- Forearm of a small robot arm, joining an elbow casting to a wrist joint, with wires inside.
- Datum: the elbow's rim face. The wrist's rim face lies 123.2 mm away, facing it on the same axis.
- Elbow rim: Ø66, on a Ø68 body, bore Ø60, 8.5 deep. Twelve radial countersunk M2.5 holes 4.45 behind its face, first at 15°.
- Wrist rim: Ø61, on a Ø63 body, bore Ø55, 8 deep. Eight such holes 3.95 behind its face, first at 22.5°.
- Both rims have a notch at 0° for a 3 mm pin, centred 3.2 behind the face.
- A rubber band is stretched over each rim, 8 wide at the elbow and 7.5 at the wrist, and covers its screws and notch.
- Load: 28 N m bending at the peak, 14 N m torsion.
- A 9 mm cable is tied round the outside at 24 and 101 mm.
- 3,000 a year, beside people, in dust and splashes.

With 28 N m of bending, a Ø56 tube with a 3 mm wall sees 28,000 / 6,280 = 4.5 MPa. Strength is no issue, so the size follows from stiffness and from the two rims it must enter.

It is turned from thick 6061-T6 tube, tapped in a jig and anodised. Thick tube holds the flared ends without a forging, since the largest diameter is only 68 mm.

The ends flare to Ø68 and Ø63 to match the bodies behind the rims, with rounded transitions. Between them the tube is plain, so both cable ties lie flat.

Spigots of Ø59.91 and Ø54.91 enter the rims by 8 and 7.5 mm. Their walls are 5 mm, two diameters of M2.5 thread, and at the wrist end the bore narrows to 45 mm to keep that. The threads lie 4.35 and 3.85 mm from the shoulders, 0.1 mm short of the rims' holes, so the screws draw the faces together. A pressed pin at each end sets the angle.

CAD program (OpenSCAD, mm):

```openscad
// Forearm tube.

$fn = 96;

FOREARM = 213.2;
LEAD_IN = 0.4;
SLIP = 0.045;
SUNK = 0.15;  // a countersunk head under its face
DRAW = 0.1;  // a spigot's threads lie so much nearer its shoulder than the countersinks: the screws draw the shoulder tight
PRESS = 0.008;
DOWEL = 3;
DOWEL_AT = 3.2;
DOWEL_OUT = 2.5;

// Both ports
SCREW = 2.5;
THREAD = 5;  // wall of the spigot
SINK = 2.24 * SCREW + 2 * SUNK;

// The elbow's port, at the low end
LOW_OUTER = 34;
LOW_BORE = 30;
LOW_BAND = 8;
LOW_SCREWS = 12;
ELBOW_X = 48;

// The small joint's port, at the high end
HIGH_OUTER = 31.5;
HIGH_BORE = 27.5;
HIGH_BAND = 7.5;
HIGH_SCREWS = 8;
PORT_X = 42;

FORE_TUBE = 28;
TUBE_WALL = 3;
LAND = 2.5;
FLARE = 8;
length = FOREARM - ELBOW_X - PORT_X;

function unit(v) = v / norm(v);

// The arc that rounds a corner between its two neighbours
function fillet(before, corner, after, r, steps = 12) =
    let (u = unit(before - corner),
         v = unit(after - corner),
         half = acos(u * v) / 2,
         centre = corner + unit(u + v) * r / sin(half),
         from = corner + u * r / tan(half) - centre,
         to = corner + v * r / tan(half) - centre,
         first = atan2(from[1], from[0]),
         sweep = sign(cross(from, to)) * (180 - 2 * half))
    [for (i = [0:steps])
        let (angle = first + sweep * i / steps)
        centre + r * [cos(angle), sin(angle)]];

function xy(c) = [c[0], c[1]];

// A closed outline through [u, v] or [u, v, fillet radius]
module outline(corners) {
    n = len(corners);
    polygon([for (i = [0:n - 1])
        let (c = corners[i])
        each len(c) > 2
            ? fillet(xy(corners[(i + n - 1) % n]), xy(c), xy(corners[(i + 1) % n]), c[2])
            : [c]]);
}

// An arm tube between two ports' faces, flared at both ends, with a spigot in each port.
module tube_profile() {
    a = LOW_BORE - SLIP;
    b = HIGH_BORE - SLIP;
    bore = FORE_TUBE - TUBE_WALL;
    start = -LOW_BAND;
    end = length + HIGH_BAND;
    outline([
        // outside
        [a - LEAD_IN, start],
        [a, start + LEAD_IN],
        [a, 0],
        [LOW_OUTER, 0],
        [LOW_OUTER, LAND, 3],
        [FORE_TUBE, LAND + FLARE, 8],
        [FORE_TUBE, length - 9.5, 8],
        [HIGH_OUTER, length - 3, 3],
        [HIGH_OUTER, length],
        [b, length],
        [b, end - LEAD_IN],
        [b - LEAD_IN, end],
        // inside
        [HIGH_BORE - THREAD, end],
        [HIGH_BORE - THREAD, length - 17],
        [bore, length - 20],
        [bore, start]
    ]);
}

module radial_hole(r, inner, outer, angle, z) {
    rotate([0, 0, angle])
        translate([inner, 0, z])
            rotate([0, 90, 0])
                cylinder(r = r, h = outer - inner);
}

// Threads for a port's ring of screws, and the pin that clocks the spigot; z runs out of the port
module spigot_holes(outer, bore, band, screws) {
    rim = outer - 1;
    screw_z = SINK / 2 + 0.6 - band;  // as far from the rim's face as the band covers
    inner = bore - THREAD - 0.5;
    for (k = [0:screws - 1])
        radial_hole(SCREW / 2, inner, rim, (k + 0.5) * 360 / screws, screw_z + DRAW);
    radial_hole(DOWEL / 2 - PRESS, inner, bore + DOWEL_OUT, 0, -DOWEL_AT);
}

difference() {
    rotate_extrude($fn = 192) tube_profile();
    spigot_holes(LOW_OUTER, LOW_BORE, LOW_BAND, LOW_SCREWS);
    translate([0, 0, length])
        rotate([180, 0, 0])
            spigot_holes(HIGH_OUTER, HIGH_BORE, HIGH_BAND, HIGH_SCREWS);
}
```
